One cover design closes both flat sides of a robot's forearm, so 200 are needed a year. From the centre of the rounded nose, the face's outline is an arc of radius 52 running into straight sides, 46 mm from the axis at the back edge 228 mm behind, with corners of radius 30; M4 threads, 8.5 mm deep, stand at (47.5, 0), (-10, ±47), (-100, ±45) and (-190, ±42.5), and a 2 mm foam ring on the 11 mm rim has to be squeezed to 1.4. Under it, belt pulleys 42 mm across stand 12.5 mm above the face at the centre and 165 mm behind, or coiled cables 14.5 mm above it within a radius of 37; outside, 25 mm is free for it, and it gets knocked against work.

The coiled cables set the height: 15 mm clear inside and a 3 mm wall make 18 mm. ABS takes knocks, and I mould it. At 200 a year that only works with a simple tool, so every surface draws one way and there are no slides. The sides lean in by 19° and the top edge is rounded by 8, so the cover slips past work instead of catching.

A pillar at each screw carries the clamping force straight to the casting. The head bears on 4 mm of plastic, so an M4 x 12 screw gets 8 mm of thread. The screws stand close to the edge, so the 8 mm sinkings for the heads open through the sloping side. On a 5 mm seat a cap head, 7 mm across and 4 high, would stand out of that slope by up to 1.5 mm, and work could catch on it. So I choose button heads, 7.6 mm across and 2.2 high: on the 4 mm seats these lie flush within 0.2 mm.

The foam lies in a rebate 1.4 mm deep. A lip of 1.5 mm outside it and a 7 mm foot under each screw stand on the metal and limit the squeeze. A shallow panel, 0.6 mm deep, is sunk into the top.

The model, in CadQuery:

```python
"""Forearm cover. The centre of the rounded nose is at x = 700, y = 0; z = 0 stands on the forearm's face, and z points outward."""

import cadquery as cq

FOREARM = 700
CLEARANCE = {3: 3.4, 4: 4.5, 5: 5.5, 6: 6.6, 8: 9.0, 10: 11.0, 16: 18.0}
COUNTERBORE = {3: 6.5, 4: 8.0, 5: 10.0, 6: 11.0, 8: 15.0, 10: 18.0, 16: 34.0}

FORK_R = 52
CHEEK_BACK = 472
CHEEK_H = 46
COVER_SCREWS = [(FOREARM + FORK_R - 4.5, 0), *[(x, side * z) for x, z in ((FOREARM - 10, 47), (600, 45), (510, 42.5)) for side in (1, -1)]]
COVER_H, COVER_LIP, COVER_FOOT = 18, 1.5, 7
GASKET_SET = 1.4


def round_bodies(profile, points):
    """Revolves a profile of (radius, height) about the vertical, at each point."""
    solid = cq.Workplane("XZ").polyline(profile).close().revolve(360, (0, 0), (0, 1)).val()
    return cq.Workplane("XY").pushPoints(points).eachpoint(lambda loc: solid.moved(loc))


def cheek_outline(inset=0.0):
    """The outline of the forearm's flat side, drawn in all round by inset."""
    r, high = FORK_R - inset, CHEEK_H - inset
    return (
        cq.Sketch()
        .arc((FOREARM, 0), r, -92, 184)
        .segment((CHEEK_BACK + inset, high))
        .segment((CHEEK_BACK + inset, -high))
        .close()
        .assemble()
        .vertices("<X")
        .fillet(30 - inset)
    )


COVER_WALL = 3
COVER_LUG = 4  # the seats of the M4 button heads: any higher, and the heads stand out of the sloping side

dome = cq.Workplane("XY", origin=(0, 0, 2)).placeSketch(cheek_outline()).extrude(COVER_H - 2, taper=19)
cover = (
    cq.Workplane("XY")
    .placeSketch(cheek_outline())
    .extrude(2)
    .union(dome)
    .faces(">Z")
    .edges()
    .fillet(8)
)

# the sunk panel
panel = cq.Workplane("XY", origin=(0, 0, COVER_H)).placeSketch(cheek_outline(20)).extrude(-0.6, taper=30)

room = (
    cq.Workplane("XY")
    .placeSketch(cheek_outline(COVER_WALL))
    .extrude(COVER_H - COVER_WALL, taper=18)
    .faces(">Z")
    .edges()
    .fillet(5)
    .cut(round_bodies([(0, 0), (6.3, 0), (6.8, COVER_H), (0, COVER_H)], COVER_SCREWS))
)

# the gasket's rebate, inside the lip and round the screws' feet
rebate = (
    cq.Workplane("XY")
    .placeSketch(cheek_outline(COVER_LIP))
    .extrude(GASKET_SET, taper=3)
    .cut(round_bodies([(0, 0), (COVER_FOOT / 2, 0), (COVER_FOOT / 2 + 0.1, 2), (0, 2)], COVER_SCREWS))
)

screw_holes = round_bodies(
    [
        (0, 0),
        (CLEARANCE[4] / 2, 0),
        (CLEARANCE[4] / 2, COVER_LUG),
        (COUNTERBORE[4] / 2, COVER_LUG),
        (COUNTERBORE[4] / 2 + 0.3, COVER_H),
        (0, COVER_H),
    ],
    COVER_SCREWS,
)

result = cover.cut(panel).cut(room).cut(rebate).cut(screw_holes)
```
